A camera mount hangs under the belly of a small aircraft. The belly is a 1 mm plastic skin that holds no screw, so a pair of members inside must take the mount's screws and support the battery deck above.

Datum: y forward from the wing's leading edge; z from the deck's underside.

- Members centred at x ±17.
- Inside of the skin beside them: about z −11 at y 22, −16 at y 56 and −19 at y 90.
- Screws: 2.9 x 13 mm, from below, at y 50.5 and 73.5. About 4.5 mm of each is used up before it gets inside.
- Deck: 3 mm thick, glued on; it can be slotted.
- A battery strap 20 mm wide and 1.5 mm thick passes under the deck at y 60.
- The mount lies against the skin from y 27 to 79.
- Load: a 300 g camera, its middle about 55 mm and its underside about 90 mm below the skin. It meets the ground first and stops the aircraft, 2.2 kg in all, at 20 g.
- 6,000 a year.

The mount has to stop all of the aircraft but the camera, so the strike is 1.9 × 9.81 × 20 = 373 N. It acts on the camera's underside, 90 mm down, and tips the mount on its rear edge. Shared by the two front screws, 46.5 mm ahead of that edge, it pulls each by about 360 N. That needs depth of thread, not a washer on thin skin.

An upright strip of 9 mm birch plywood gives each screw about 8 mm of thread and 3 mm of wood on either side. By the handbook rule for wood screws in end grain, that much thread tears out at about 800 N; even half of that would do. It is laser cut; the pilot holes are drilled in a jig, because they enter the edge.

The strip runs from y 22 to 90. Its sole is an arc that follows the skin, so it bears along its length and props the deck. A tab at y 27 to 43 plugs into a slot in the deck and locates the strip for gluing. A notch 24 mm long and 2.5 mm deep lets the strap through, and the pilot holes stop below it. Left and right are the same piece.

CAD program (FreeCAD, mm):

```python
"""Keel runner. Stands on the belly under the battery deck and takes the screws of the camera mount's foot; the battery strap passes through its notch.

Drawn on its side: X is the brief's y, Y is height with the deck's underside at 108, and Z runs through the thickness.
"""

import math
import FreeCAD as App
import Part
from FreeCAD import Vector

HULL = [
    (-715, 4, 134, 172, (6, 3.6), 152),
    (-684, 4, 134, 172, (6, 3.6), 152),
    (-650, 11, 134, 178, (4, 3), 152),
    (-615, 15, 134, 180, (3.2, 2.3), 152),
    (-575, 17, 134, 179, (3, 2.2), 152),
    (-540, 18, 134, 171, (2.2, 2.2), 152),
    (-400, 20, 131, 171, (2.2, 2.2), 150),
    (-320, 22, 129, 170, (2.2, 2.2), 148),
    (-290, 24, 128, 171, (2.1, 2.3), 146),
    (-272, 25, 127, 177, (2.1, 2.3), 145),
    (-258, 27, 126, 200, (2.1, 2.4), 144),
    (-236, 30, 125, 209, (2.4, 2.5), 142),
    (-183, 38, 121, 214, (2.7, 2.7), 140),
    (-112, 48, 113, 224, (3, 2.7), 140),
    (-29, 56, 103, 236, (2.8, 2.6), 140),
    (40, 59, 92, 241, (2.7, 2.6), 140),
    (100, 60, 86, 246, (2.6, 2.6), 137),
    (150, 58, 85, 245, (2.5, 2.6), 133),
    (200, 52, 88, 232, (2.4, 2.5), 129),
    (235, 43, 94, 214, (2.4, 2.3), 128),
    (298, 32, 103, 191, (2.2, 2.1), 134),
]
NOSE_DOME = 32
SHELL = 1
STRAP_T = 1.5
PLY = 3
BLOCK_T = 9
FLOOR_Z = 108  # the deck's underside
FLOOR_TOP = FLOOR_Z + PLY
RUNNER_Y, RUNNER_TAB = (22, 90), (27, 43)
BATTERY_STRAPS = (60, 140)
BATTERY_STRAP_W = 20
FOOT_SCREW_X = 17
FOOT_SCREW_Y = (50.5, 73.5)
FOOT_BOSS_H = 2
ST29 = (3.2, 2.3)


def sin(angle):
    return math.sin(math.radians(angle))


def cos(angle):
    return math.cos(math.radians(angle))


def section(y, half, z0, z1, above, below, mid):
    """A frame of a sculpted body: two superellipse arcs that meet at the widest line."""
    edges = []
    for high, power in ((z1 - mid, above), (z0 - mid, below)):
        fine = [Vector(half * math.copysign(abs(cos(t / 2)) ** (2 / power), cos(t / 2)), y, mid + high * (sin(t / 2) ** (2 / power) if 0 < t < 360 else 0)) for t in range(361)]
        run = [0]
        for a, b in zip(fine, fine[1:]):
            run.append(run[-1] + (b - a).Length)
        points = [fine[0]]
        for k in range(1, 12):
            s = run[-1] * k / 12
            i = sum(r <= s for r in run) - 1
            points.append(fine[i] + (fine[i + 1] - fine[i]) * ((s - run[i]) / (run[i + 1] - run[i])))
        points.append(fine[-1])
        way = Vector(0, 0, math.copysign(run[-1] / 12, high))
        curve = Part.BSplineCurve()
        curve.interpolate(Points=points, Parameters=[float(k) for k in range(13)], InitialTangent=way, FinalTangent=way * -1)
        edges.append(curve.toShape())
    return Part.Wire(edges)


def even(rows, pitch):
    """Rows at even steps, on curves that pass through the given ones and never overshoot them."""
    steps = [math.hypot(b[0] - a[0], max(abs(v - u) for u, v in zip(a[1:4], b[1:4]))) for a, b in zip(rows, rows[1:])]
    rates = [[(v - u) / h for u, v in zip(a, b)] for a, b, h in zip(rows, rows[1:], steps)]
    slopes = [rates[0], *([2 * p * q / (p + q) if p * q > 0 else 0 for p, q in zip(a, b)] for a, b in zip(rates, rates[1:])), rates[-1]]
    out, count = [], round(sum(steps) / pitch)
    for i in range(count):
        s, k = i * sum(steps) / (count - 1), 0
        while k < len(steps) - 1 and s > steps[k]:
            s, k = s - steps[k], k + 1
        t, h = s / steps[k], steps[k]
        ends = list(zip(rows[k], rows[k + 1], slopes[k], slopes[k + 1]))
        row = [(1 + 2 * t) * (1 - t) ** 2 * a + t * (1 - t) ** 2 * h * p + t * t * (3 - 2 * t) * b + t * t * (t - 1) * h * q for a, b, p, q in ends]
        rate = [6 * t * (t - 1) * (a - b) / h + (1 - t) * (1 - 3 * t) * p + t * (3 * t - 2) * q for a, b, p, q in ends]
        out.append((row, rate))
    return out


def sculpted(table, wall, pitch, nose=0):
    """A smooth solid along y, lying wall inside the rows; nose closes the front with a dome."""
    rows = [(*r[:4], *r[4], r[5]) for r in table]
    shares = (1, 0.99, 0.97, 0.93, 0.87, 0.8, 0.7, 0.6, 0.5, 0.4, 0.3, 0.2, 0.12)
    if nose:
        y, half, z0, z1, above, below, mid = rows.pop()
        rows += [(y - nose * f ** 2.4, half * f, mid + (z0 - mid) * f, mid + (z1 - mid) * f, above, below, mid) for f in shares]
    frames = []
    for (y, half, z0, z1, *rest), (dy, dh, d0, d1, *_) in even(rows, pitch):
        shift = wall * dh / math.hypot(dy, dh)
        inward = [(wall * math.hypot(dy, d) - shift * d) / dy for d in (dh, -d0, d1)]
        frames.append([y + shift, half - inward[0], z0 + inward[1], z1 - inward[2], *rest])
    frames[0][0] -= wall
    frames[-1][0] += 0 if nose else wall
    return Part.makeLoft([section(*frame) for frame in frames], True, False, False, 8)


def about(middle, size):
    return middle - size / 2, middle + size / 2


def keel(body, y, x=0):
    """Height where an upright line first meets a body from below."""
    line = Part.Line(Vector(x, y, 0), Vector(x, y, 1))
    return min(point.Z for face in body.Faces for point in line.intersectCS(face.Surface)[0])


def runner_pilots(hull):
    """Start, direction, diameter and depth of the holes for the camera foot's screws."""
    return [(Vector(y, round(keel(hull, y) - FOOT_BOSS_H, 1), BLOCK_T / 2), Vector(0, 1, 0), ST29[1], 14) for y in FOOT_SCREW_Y]


hull = sculpted(HULL, 0, 15, nose=NOSE_DOME)
inside = sculpted(HULL, SHELL, 15, nose=NOSE_DOME)

(back, front), notch, low = RUNNER_Y, about(BATTERY_STRAPS[0], BATTERY_STRAP_W + 4), FLOOR_Z - STRAP_T - 1
top = [(front, FLOOR_Z), (notch[1], FLOOR_Z), (notch[1], low), (notch[0], low), (notch[0], FLOOR_Z), (RUNNER_TAB[1], FLOOR_Z), (RUNNER_TAB[1], FLOOR_TOP - 0.3), (RUNNER_TAB[0], FLOOR_TOP - 0.3), (RUNNER_TAB[0], FLOOR_Z), (back, FLOOR_Z)]
sole = [Vector(y, round(keel(inside, y, FOOT_SCREW_X + BLOCK_T / 2) + 0.15, 1), 0) for y in (back, (back + front) / 2, front)]
outline = Part.makePolygon([sole[2], *(Vector(x, y, 0) for x, y in top), sole[0]])
profile = Part.Wire([Part.Arc(*sole).toShape(), *outline.Edges])
runner = Part.Face(profile).extrude(Vector(0, 0, BLOCK_T))
for start, along, d, depth in runner_pilots(hull):
    runner = runner.cut(Part.makeCylinder(d / 2, depth, start, along))

result = runner
Part.show(result)
```
